Hubs for through axles have no axle ends to rest in a wheel truing stand, so a pair of these parts takes their place. Each is clamped to a 3 mm upright wall with a V notch, 20.5 mm wide at the top and 23 mm deep, by a hand knob with 16 mm of M8 thread behind the wall. On the wheel side it must centre hub bores of 12, 15 and 20 mm, and carry the wheel while the uprights are still closing. They lean up to 10.5° from square. Fully open, the walls are 245 mm apart, and a 197 mm hub must pass between the parts. Fingers have to stop the part turning while the knob is tightened. It carries 100 N down and 480 N endways. Make 4,800 a year.

One stepped nose serves all three bores, so there are no loose sizes to lose. Each step has a short pilot, 0.3 mm smaller than its bore, and a 90° cone behind it that centres the hub as the uprights close. The pilots taper 10° per side, 0.5° less than the full lean. Over the longest pilot, 5 mm, that takes only 0.04 mm of the 0.3 mm play, so they do not jam.

The tip is 4 mm across, so it finds a 12 mm bore from 4 mm off centre. It enters that bore by 8 mm and holds the wheel before the cone seats. The nose projects 20.4 mm from the wall, leaving about 204 mm between a pair for the 197 mm hub.

The 22 × 4 mm rim bears on both sides of the notch and gives fingers a hold; its knurl is not drawn. An M8 stud 22 mm long passes the wall and the full 16 mm of knob thread.

It is turned in free-cutting steel 11SMnPb30 and blackened.

The model, in CadQuery:

```python
"""Adapter."""

from math import radians, tan
import cadquery as cq

CONE_D, CONE_RIM, CONE_TIP, CONE_NOSE = 22, 4, 4, 3  # fingers hold the knurled rim while the knob is tightened; the nose finds the hub's bore
PILOTS = ((20, 2), (15, 2), (12, 5))  # hub bore and length of the pilot that carries it; a 90 degree cone behind each centres it
PILOT_PLAY, PILOT_TAPER = 0.15, 10  # the taper lets the uprights lean
ADAPTER_STUD, ADAPTER_PITCH, ADAPTER_L = 8, 1.25, 22  # M8


def turned(*corners):
    """A round piece along z from its half section (r, z)."""
    return cq.Workplane("XZ").polyline(corners).close().revolve(360, (0, 0), (0, 1))


def cone_profile():
    """(r, z) from the rim to the nose."""
    points = [(CONE_D / 2, CONE_RIM)]
    for bore, length in PILOTS:
        (last, z), r = points[-1], bore / 2 - PILOT_PLAY
        points += [(r, z + last - r), (r - length * tan(radians(PILOT_TAPER)), z + last - r + length)]
    return [*points, (CONE_TIP / 2, points[-1][1] + CONE_NOSE)]


CONE_L = cone_profile()[-1][1]

# The rim's knurl is drawn plain
r, lead = ADAPTER_STUD / 2, 0.7 * ADAPTER_PITCH

result = turned((0, -ADAPTER_L), (r - lead, -ADAPTER_L), (r, lead - ADAPTER_L), (r, 0), (CONE_D / 2, 0), *cone_profile(), (0, CONE_L))
```
